The works in the base of a robot's thumb need a cover on the back of the hand; a second cover closes the palm side and meets this one at the mid-plane. Places are given as distance out from the thumb's upright swing axis and height above the wrist face. A carrier arm, its back face 3.5 mm behind the mid-plane, offers M1.6 threads at 49.5 and 73.1 mm and at 26.1 and 48.2 mm. Beside it lies a cylinder that reaches 6.6 mm back. The thumb, 17 mm wide, bends 50° about a cross axis at 51.7 and 84.2 mm, starting 30° out from upright, and has a round boss 16 mm across on its back. Bracket arms round the swing axis, 4.3 mm in radius, must stay free. It takes knocks only, 200 a year.

This is a curved shell with openings on several sides and bosses inside. At 200 a year I sinter it in PA12, which needs no mould and no draft, and paint it.

The skin stands 10.8 mm behind the mid-plane, with walls of 1.6 mm, so the cylinder has 2.6 mm of room. The outer edge is rounded to 5 mm.

Two bosses of 5.2 mm reach in to the carrier arm, so the screws clamp on solid material. Each screw holds 5 mm of nylon, and its head sinks below the skin.

The upper end is open where the thumb sweeps through its 50°, with at least 0.4 mm beside its flank. The skin goes on past it as an ear, notched with 0.6 mm of gap round the boss. At its root, the shell stops 7.6 mm from the swing axis, which leaves the bracket's arms free.

The part in FreeCAD (millimetres):

```python
"""Thumb back cover."""

import math

import FreeCAD as App
import Part
from FreeCAD import Vector

PIVOT, THUMB_LEAN, BEND_RANGE, BASE_LEAN = (51.7, 84.2), 30, 50, 41
ARM_W = 7
THUMB_W = 17
BOSS_D = 16
COVER_W, COVER_R, COVER_OUT, COVER_WALL, COVER_ROOT, COVER_FLOOR = 21.6, 5, 10.2, 1.6, 7.6, 32.2
COVER_EAR, COVER_SCREWS = (-10.6, 9.2, 6.6), ((-9.8, 5.6), (-44, 4.3))
SHELL_BOSS_D, SHELL_SINK_D, SHELL_HOLE_D, SHELL_GRIP = 5.2, 3.4, 1.9, 5


def polar(radius, angle, about=(0, 0)):
    return (about[0] + radius * math.cos(math.radians(angle)), about[1] + radius * math.sin(math.radians(angle)))


def on_base(along, out):
    """A point of the thumb's base, from the pivot: along the base's lean, and out toward its lower edge."""
    return polar(out, -BASE_LEAN, polar(along, 90 - BASE_LEAN, PIVOT))


def touch(ring, way):
    """The point where a line heading that way touches the circle."""
    centre, radius = ring
    return centre + Vector(math.sin(way), 0, -math.cos(way)) * radius


def outline(*corners):
    """A face in XZ wrapped anticlockwise round circles (x, z, radius): no radius is a sharp corner."""
    rings = [(Vector(c[0], 0, c[1]), c[2] if len(c) > 2 else 0) for c in corners]
    following = rings[1:] + rings[:1]
    ways = []
    for (a, ra), (b, rb) in zip(rings, following):
        ways.append(math.atan2((b - a).z, (b - a).x) - math.asin((rb - ra) / (b - a).Length))
    edges = []
    for a, b, way, next_way in zip(rings, following, ways, ways[1:] + ways[:1]):
        edges.append(Part.LineSegment(touch(a, way), touch(b, way)).toShape())
        if b[1] > 0:
            turn = (next_way - way) % (2 * math.pi)
            edges.append(Part.Arc(touch(b, way), touch(b, way + turn / 2), touch(b, next_way)).toShape())
    return Part.Face(Part.Wire(edges))


def slab(face, start, end):
    """The face, drawn in XZ, extruded along y from start to end."""
    return face.translated(Vector(0, end, 0)).extrude(Vector(0, start - end, 0))


def bores(places, d, start, end):
    return [Part.makeCylinder(d / 2, end - start, Vector(x, start, z), Vector(0, 1, 0)) for x, z in places]


def cover_body(inset):
    """The palm-side half of the thumb's base, that far inside its skin; it runs on past both open ends."""
    ear = (PIVOT[0] + COVER_EAR[0], PIVOT[1] + COVER_EAR[1], COVER_EAR[2] - inset)
    shape = outline((2.9, COVER_FLOOR + 6, 6 - inset), (15.9, COVER_FLOOR + 6, 6 - inset), (*on_base(-3, COVER_OUT - 6), 6 - inset), ear)
    solid = slab(shape, -inset, COVER_W / 2 - inset)
    outer = max(solid.Faces, key=lambda f: f.CenterOfMass.y)
    return solid.makeFillet(COVER_R - inset, outer.Edges)


def make_thumb_front_cover():
    skin, screws = cover_body(0), [on_base(*at) for at in COVER_SCREWS]
    room = cover_body(COVER_WALL)
    for boss in bores(screws, SHELL_BOSS_D, ARM_W / 2, COVER_W):
        room = room.cut(boss)
    shut = 90 - THUMB_LEAN + BEND_RANGE
    edge = polar(THUMB_W / 2 + 0.6, shut + 90, PIVOT)
    cover = skin.cut(room)
    cover = cover.cut(Part.makeBox(COVER_ROOT + 20, COVER_W + 1, 100, Vector(-20, -1, 0)))
    # Open between the ears for the segment's swing, and notched round the boss
    cover = cover.cut(slab(outline(on_base(-5, 15), on_base(30, 15), polar(40, shut, edge), edge, on_base(-5, 0)), -1, THUMB_W / 2 + 0.4))
    cover = cover.cut(slab(outline((*PIVOT, BOSS_D / 2 + 0.6), (*on_base(6, 6), BOSS_D / 2 + 0.6)), -1, COVER_W))
    for bore in bores(screws, SHELL_HOLE_D, 0, COVER_W) + bores(screws, SHELL_SINK_D, ARM_W / 2 + SHELL_GRIP, COVER_W):
        cover = cover.cut(bore)
    return cover.removeSplitter()


front = make_thumb_front_cover()
result = front.mirror(Vector(0, 0, 0), Vector(0, 1, 0))
Part.show(result)
```
